The top cap hangs a spin coater's spindle in its stand and holds the upper bearing. 150 a year. Heights are from the motor plate's top.

- Motor plate: bore 70.2, with two 20 mm notches reaching 44 from the axis; four M4 threads on an 84 circle, at 45°. Corner screws' heads: from radius 51.5.
- Motor housing: top at 0, bore 50, four M4 threads on a 60 circle, at 45°.
- Bearing: 28 across, 8 wide, underside at −6. A spring pushes it up with 40 N.
- Retaining ring under the bearing: three M3 screws on a 35 circle, from 30°.
- Guard cup: flat underside at 8, pilot 21.9 × 2, three M3 screws on the 84 circle, from 30°. Screw heads have room there only.

A broken wafer loads the bearing sideways with 100 N. The bearing must be square to the flange and in line with the housing.

Everything that sets the spindle's line is on one side of this cap: the bearing seat, the spigot in the housing and the flange's underside. They are turned in one chucking, so they are concentric and square without adjustment.

The seat is 27.99 mm, a light press on the bearing, and 8 mm deep, so the bearing ends flush with the spigot and the retaining ring lies flat. Above it a lip 6 mm thick, with a 22 mm bore, takes the spring's push. The broken wafer's 100 N presses on the seat with only 100/(28 × 8) = 0.45 MPa, so 6061 is ample.

The spigot is 49.97 mm in the 50 mm bore. The flange is 96 mm across: it covers the plate's notches by 4 mm and clears the corner screws by 3.5 mm.

The housing's screws sit in counterbores 4.4 mm deep, which hide their 4 mm heads under the guard cup. The retaining ring's threads are blind.

CAD program (FreeCAD, mm):

```python
"""Top cap. Mounting flange with the upper bearing's seat. Origin: the flange's underside."""

import FreeCAD as App
import Part
from FreeCAD import Vector
from math import cos, radians, sin

CLEAR = {2.5: 2.9, 3: 3.4, 4: 4.5, 5: 5.5, 6: 6.6}
PITCH = {2.5: 0.45, 3: 0.5, 4: 0.7, 5: 0.8, 6: 1.0}
COUNTERBORE = {4: 8}
TAP_RUN_OUT, DRILL_POINT = 3, 0.3  # in pitches; in diameters
EDGE = 0.5  # chamfer on turned edges
MOTOR_PCD = 60
TOP_CAP_D, TOP_CAP_T, MOUNT_PCD, SPIGOT_L, SPIGOT_PLAY = 96, 8, 84, 6, 0.03
CAP_SCREW_GRIP = 3.6
CAP_BORE = 22
STATOR_D = 50
BEARING_D = 28
BEARING_W = 8
UPPER_SEAT_D = BEARING_D - 0.01
RETAINER_PCD = 35
RETAINER_THREAD_L = 7
UPPER_SEAT_H = BEARING_W - SPIGOT_L
UP, DOWN = Vector(0, 0, 1), Vector(0, 0, -1)


def circle_of(pcd, count, start=0):
    return [(pcd / 2 * cos(radians(start + 360 * k / count)), pcd / 2 * sin(radians(start + 360 * k / count))) for k in range(count)]


MOTOR_SCREWS, MOUNT_SCREWS = circle_of(MOTOR_PCD, 4, 45), circle_of(MOUNT_PCD, 4, 45)
CUP_SCREWS = circle_of(MOUNT_PCD, 3, 30)
RETAINER_SCREWS = circle_of(RETAINER_PCD, 3, 30)


def outline(points):
    """A closed outline on XZ; it is the half section (radius, height) of a turned piece."""
    corners = [Vector(x, 0, z) for x, z in points]
    return Part.Face(Part.makePolygon(corners + corners[:1]))


def drill(piece, places, d, depth, way=DOWN, blind=False):
    """Holes from each place into the piece; a blind one ends in the drill's point."""
    holes = []
    for place in places:
        hole = Part.makeCylinder(d / 2, depth, place, way)
        if blind:
            hole = hole.fuse(Part.makeCone(d / 2, 0, DRILL_POINT * d, place + way * depth, way))
        holes.append(hole)
    return piece.cut(holes)


def tap(piece, places, d, depth, way=DOWN):
    """Blind metric threads, with the tap drill three pitches deeper."""
    piece = drill(piece, places, d - PITCH[d], depth + TAP_RUN_OUT * PITCH[d], way, blind=True)
    return drill(piece, places, d, depth, way)


r, spigot, seat, bore = TOP_CAP_D / 2, (STATOR_D - SPIGOT_PLAY) / 2, UPPER_SEAT_D / 2, CAP_BORE / 2
cap = outline([(seat + EDGE, -SPIGOT_L), (spigot - EDGE, -SPIGOT_L), (spigot, EDGE - SPIGOT_L), (spigot, 0), (r - EDGE, 0), (r, EDGE),
               (r, TOP_CAP_T - EDGE), (r - EDGE, TOP_CAP_T), (bore + EDGE, TOP_CAP_T), (bore, TOP_CAP_T - EDGE), (bore, UPPER_SEAT_H),
               (seat, UPPER_SEAT_H), (seat, EDGE - SPIGOT_L)]).revolve(Vector(0, 0, 0), UP, 360)
cap = drill(cap, [Vector(x, y, TOP_CAP_T) for x, y in MOTOR_SCREWS + MOUNT_SCREWS], CLEAR[4], TOP_CAP_T)
cap = drill(cap, [Vector(x, y, TOP_CAP_T) for x, y in MOTOR_SCREWS], COUNTERBORE[4], TOP_CAP_T - CAP_SCREW_GRIP)
cap = drill(cap, [Vector(x, y, TOP_CAP_T) for x, y in CUP_SCREWS], 3, TOP_CAP_T)  # M3
cap = tap(cap, [Vector(x, y, -SPIGOT_L) for x, y in RETAINER_SCREWS], 3, RETAINER_THREAD_L, UP)

result = cap
Part.show(result)
```
